Two knee stays lock a folding chair open, and each has two halves. This is the half from the knee to the chair's cross frame. Measure from the knee's 6 mm rivet; the 6 mm rivet on the frame is 69 mm away.

The other half lies 0.8 mm behind, with a wave washer between. It runs on past the knee and ends in a lug that points forward across this half. The lug is 3 mm thick, 18 to 21 mm from the knee, and its lower edge is 4 mm above the other half's centre line. The knee must stop on this lug 3° past straight, pressed down, and bend freely upward by about 50°.

A hard lean pushes up to 740 N along the locked stay. It is used on both sides of the chair, outdoors, so we need 40,000 a year.

The lug crosses this half's path, so the upper edge needs a notch whose floor is the stop. At 3° past straight the lug's far corner, 21 mm out, is 21 × sin 3°, or 1.1 mm, lower on this half. The floor is therefore 2.9 mm above the centre line. The notch runs from 14 to 23 mm, which leaves room for the lug's bend, and has 1.5 mm corners.

The piece is a flat DC01 strip, 18 × 3 mm with round ends and two 6.2 mm holes, stamped, tumbled and zinc-plated. With nothing bent, the same stamping turned over serves the other side of the chair.

At the notch 11.9 mm of width is left, so 740 N gives 21 MPa of direct stress. The halves lie 3.8 mm apart, centre to centre, which adds bending, so the locked stay should be proved in a load test.

The part in FreeCAD (millimetres):

```python
"""Inner stay. From the knee to the diagonal."""

import FreeCAD as App
import Part
from FreeCAD import Vector
from math import atan2, cos, radians, sin

HOLE_D = 6.2
SIDE_X = 217
PIVOT_Z, LINK_Z = 285, 487
CROSS_Z = 403
LINK_AT = 96
CROSS_ANGLE = atan2(CROSS_Z - PIVOT_Z, SIDE_X)
STRIP_W = 18
STRIP_T = 3
EYE = STRIP_W / 2
KINK = 3  # a locked knee lies on its lug, this far past straight
LUG_AT, LUG_W, NOTCH = 16, 5, (14, 23)  # the outer half's lug lies in a notch of the inner half; from the knee
LUG_R = 2
NOTCH_R = 1.5


def on_diagonal(distance):
    """The place (x, z) on the left cross frame that lies this far up from the crossing."""
    return Vector(-distance * cos(CROSS_ANGLE), 0, CROSS_Z + distance * sin(CROSS_ANGLE))


LEG_PIN = Vector(-SIDE_X, 0, LINK_Z)
LINK_PIN = on_diagonal(LINK_AT)
LINK_LENGTH = (LINK_PIN - LEG_PIN).Length
STAY_HALF = LINK_LENGTH / 2 / cos(radians(KINK / 2))

LUG_Y = EYE - LUG_W
NOTCH_Y = LUG_Y - (LUG_AT + LUG_R + STRIP_T) * sin(radians(KINK))

# A flat strip with round ends that lies evenly about z = 0
z = -STRIP_T / 2
outline = Part.Wire([
    Part.LineSegment(Vector(0, -EYE, z), Vector(STAY_HALF, -EYE, z)).toShape(),
    Part.Arc(Vector(STAY_HALF, -EYE, z), Vector(STAY_HALF + EYE, 0, z), Vector(STAY_HALF, EYE, z)).toShape(),
    Part.LineSegment(Vector(STAY_HALF, EYE, z), Vector(0, EYE, z)).toShape(),
    Part.Arc(Vector(0, EYE, z), Vector(-EYE, 0, z), Vector(0, -EYE, z)).toShape(),
])
strip = Part.Face(outline).extrude(Vector(0, 0, STRIP_T))
for x in (0, STAY_HALF):
    strip = strip.cut(Part.makeCylinder(HOLE_D / 2, 2 * STRIP_T, Vector(x, 0, -STRIP_T)))

notch = Part.makeBox(
    NOTCH[1] - NOTCH[0], EYE - NOTCH_Y, 2 * STRIP_T, Vector(NOTCH[0], NOTCH_Y, -STRIP_T)
)

result = strip.cut(notch)
notch_edges = [
    e for e in result.Edges
    if e.BoundBox.ZLength > STRIP_T / 2 and NOTCH[0] - 1 < e.CenterOfMass.x < NOTCH[1] + 1
]
result = result.makeFillet(NOTCH_R, notch_edges)
Part.show(result)
```
